- The last axis of a robot's wrist has its gear at the front and its belt at the back. This part joins them.
- Datum: the front face of the gear's wave generator, measured backward in mm.
- Wave generator: 6 mm bore from 0 to 10, M3 set screw at 8.
- Two flanged ball bearings, 8 x 16 x 5, from 12.5 to 17.5 and from 81.5 to 86.5, both in one long housing. The rear one goes on last, over the back end. A shim ring, 8 x 11 x 0.5, lies between it and the pulley.
- Belt pulley: 8 mm bore from 87 to 103, M3 set screw at 99.5. The belt runs at 91.5.
- A cover leaves 110 in all.
- Load: 0.48 N m peak, 70 N of belt pull, 4,000 rpm. The drive reverses all the time.
- The front end runs in grease.
- 1,500 a year.

A stepped shaft in C45, turned from bar, follows from the bores: 5.99 mm for the wave generator, then a 10 mm collar, then 8 mm to the end. The collar fills the 2.5 mm between wave generator and front bearing and locates both.

The front bearing is a light press fit on 8.004 mm. Behind it a short cone drops to 7.98 mm, so the front bearing slides along the shaft from the back and is pressed only over its last 5 mm. The rear bearing slides on after it and is bonded in place.

Set screws on a round shaft would slip and raise burrs when the drive reverses. Each therefore gets a milled flat 0.5 mm deep, closed at both ends.

Stress is low. At the front flat, counted as 5.5 mm across, the torque gives 16 x 480 / (π x 5.5³) = 15 MPa. The belt acts 7.5 mm behind the middle of the rear bearing and bends the shaft with 32 x 525 / (π x 8³) = 10 MPa.

CAD program (build123d, mm):

```python
"""J6 input shaft."""

from collections import namedtuple
from math import radians, tan
from build123d import *

DRAFT = 1  # degrees
WRIST_SEAM = -44


def top(z, x=0, y=0):
    return Plane((x, y, z), (1, 0, 0), (0, 0, 1))


def front(x, y=0, z=0):
    """A face that looks along +x, square to the shaft; a sketch on it has the part's y and z."""
    return Plane((x, y, z), (0, 1, 0), (1, 0, 0))


def outline(*corners):
    """A flat face through corners (u, v) or (u, v, radius)."""
    points = [c[:2] for c in corners]
    if sum(a[0] * b[1] - a[1] * b[0] for a, b in zip(points, points[1:] + points[:1])) < 0:
        points.reverse()
    with BuildSketch() as sketch:
        Polygon(*points, align=None)
        for u, v, *radius in corners:
            if radius and radius[0] > 0:
                fillet(sketch.vertices().sort_by_distance((u, v, 0))[0], radius[0])
    return sketch.face()


def oblong(u0, u1, v0, v1, r=0):
    return outline((u0, v0, r), (u1, v0, r), (u1, v1, r), (u0, v1, r))


def slab(face, plane, height, edge=0, draft=DRAFT):
    """The face drawn up from the plane with draft, its far edge rounded."""
    placed = plane * face
    with BuildPart() as body:
        extrude(placed if height > 0 else -placed, abs(height), taper=draft)
        if edge:
            fillet(body.faces().sort_by(Axis(plane.origin, plane.z_dir * height))[-1].edges(), edge)
    return body.part


PITCH = {3: 0.5, 4: 0.7, 5: 0.8, 6: 1, 8: 1.25, 10: 1.5, 12: 1.75, 16: 1}
RUN_OUT = 2
LEAD_IN = 0.5
TAPER_ANGLE = 20
TAPER_ROUND = 0.5
Cut = namedtuple("Cut", "kind name face points d depth above through", defaults=(0, False))
Turned = namedtuple("Turned", "outside inside cuts grooves", defaults=((), (), ()))  # steps are (diameter, from z, to z), with a second diameter on a cone


def pocket(name, face, corners, depth, above=0):
    return Cut("pocket", name, face, corners, 0, depth, above)


def box_corners(u0, u1, v0, v1, r):
    return [(u0, v0, r), (u1, v0, r), (u1, v1, r), (u0, v1, r)]


def taper_side(cut):
    r, mouth = cut.d / 2, cut.d / 2 + cut.depth * tan(radians(TAPER_ANGLE))
    return [(mouth + 1, 1), (mouth + 1, 0), (mouth, 0, TAPER_ROUND), (r, -cut.depth, TAPER_ROUND), (r, -cut.depth - 1), (0, -cut.depth - 1)]


def cutter(cut):
    """The metal that one hole takes away."""
    r = cut.d / 2
    side = [(r, cut.above), (r, -cut.depth), (0, -cut.depth)]
    if cut.kind == "seat":
        side[:1] = [(r + LEAD_IN, 0), (r, -LEAD_IN)]
    elif cut.kind == "countersink":
        side[:1] = [(2 * r, 0), (r, -r)]
    elif cut.kind == "taper":
        side = taper_side(cut)
    elif cut.kind in ("tap", "ream") and not cut.through:
        core, low = (r - PITCH[cut.d] / 2, cut.depth + RUN_OUT * PITCH[cut.d]) if cut.kind == "tap" else (r - 0.1, cut.depth + 1)
        side[2:] = [(core, -cut.depth), (core, -low), (0, -low - core * tan(radians(20)))]
    with BuildPart() as tool:
        with BuildSketch(Plane.XZ):
            add(outline((0, cut.above), *side))
        revolve(axis=Axis.Z)
    return tool.part


def edge_cutter(cut):
    """The metal that the chamfer mill takes off an edge."""
    past = min(0.2, cut.d)
    foot, height = cut.face.offset(-cut.depth - past), cut.depth + past
    if cut.through:
        return slab(Face(cut.points.offset_2d(-past)), foot, height, draft=-45)
    with BuildPart() as ring:
        add(slab(Face(cut.points.offset_2d(past / 2)), foot, height, draft=0))
        add(slab(Face(cut.points.offset_2d(past)), foot, height, draft=45), mode=Mode.SUBTRACT)
    return ring.part


def groove_path(points):
    return Edge.make_line(*points) if len(points) == 2 else Edge.make_three_point_arc(*points)


def machine(cuts):
    """Cuts the features into the part that is being built."""
    for cut in cuts:
        if cut.kind in ("face", "pocket"):
            region = oblong(*cut.points) if cut.kind == "face" else outline(*cut.points)
            extrude(cut.face.offset(-cut.depth) * region, cut.depth + cut.above, mode=Mode.SUBTRACT)
        elif cut.kind == "groove":
            with BuildSketch(cut.face.offset(-cut.depth), mode=Mode.PRIVATE) as track:
                SlotArc(groove_path(cut.points), cut.d)
            extrude(track.sketch, cut.depth + cut.above, dir=cut.face.z_dir, mode=Mode.SUBTRACT)
        elif cut.kind == "break":
            add(edge_cutter(cut), mode=Mode.SUBTRACT)
        else:
            tool = cutter(cut)
            with Locations(*[cut.face.location * Pos(*p) for p in cut.points]):
                add(tool, mode=Mode.SUBTRACT)


def half_section(piece):
    """The corners (r, z) of a turned piece, up the outside and down the inside, with its square outer corners chamfered."""
    ends = lambda steps: [p for d, z0, z1, *cone in steps for p in ((d / 2, z0), ((cone or [d])[0] / 2, z1))]
    ring = ends(piece.outside) + ends(piece.inside or [(0, piece.outside[0][1], piece.outside[-1][2])])[::-1]
    ring = [Vector(p) for p, q in zip(ring, ring[1:] + ring[:1]) if p != q]
    corners = []
    for a, b, c in zip(ring[-1:] + ring, ring, ring[1:] + ring[:1]):
        into, out = (b - a).normalized(), (c - b).normalized()
        size = min(LEAD_IN, 0.3 * (b - a).length, 0.3 * (c - b).length)
        corners += [b - into * size, b + out * size] if b.X > 0 and into.cross(out).Z > 0.99 else [b]
    return [(round(p.X, 4), round(p.Y, 4)) for p in corners]


Gear = namedtuple("Gear", "od width pcd count screw pitch_d cup boss bore boss_pcd boss_screw hub hub_up shaft key")
GEAR_14 = Gear(50, 6, 44, 6, 3, 35.6, 18.5, 23, 11, 17, 4, 14.6, 4, 6, 0)
PULLEY_L = 16
J6_SPLINE_X = 38.5
SMALL_BEARING = (8, 16, 5)
K5 = 0.004  # the front bearing's seat over 8 mm, within the k5 band
BLOCK_RACE = 12.5
J6_PLATE_T = 4
SHIM_T = 0.5
HUB_END = GEAR_14.width + GEAR_14.hub_up
J6_PLATE_END = J6_SPLINE_X - WRIST_SEAM + J6_PLATE_T


def input_shaft(end, seat_end):
    """Carries the wave generator at one end and a pulley from end outward, each on a flat; past seat_end a bearing slides on it."""
    tip, d = end + SHIM_T + PULLEY_L, SMALL_BEARING[0]
    return Turned([(GEAR_14.shaft - 0.01, 0, HUB_END), (10, HUB_END, BLOCK_RACE), (d + K5, BLOCK_RACE, seat_end), (d + K5, seat_end, seat_end + SHIM_T, d - 0.02), (d - 0.02, seat_end + SHIM_T, tip)], (),
                  [pocket("flat for the wave generator", front(GEAR_14.shaft / 2 - 0.5), box_corners(-6, 6, HUB_END - 4.5, HUB_END - 0.3, 2.05), 0, 1),
                   pocket("flat for the pulley", front(SMALL_BEARING[0] / 2 - 0.5), box_corners(-6, 6, tip - 6, tip - 1, 2.05), 0, 1)])


J6_SHAFT = input_shaft(J6_PLATE_END, BLOCK_RACE + SMALL_BEARING[2])
piece = J6_SHAFT

with BuildPart() as part:
    with BuildSketch(Plane.XZ):
        add(outline(*half_section(piece)))
    revolve(axis=Axis.Z)
    for d, z0, z1 in piece.grooves:
        with BuildSketch(top(z0)):
            Circle(d / 2 + 3)
            Circle(d / 2, mode=Mode.SUBTRACT)
        extrude(amount=z1 - z0, mode=Mode.SUBTRACT)
    machine(piece.cuts)

result = part.part
```
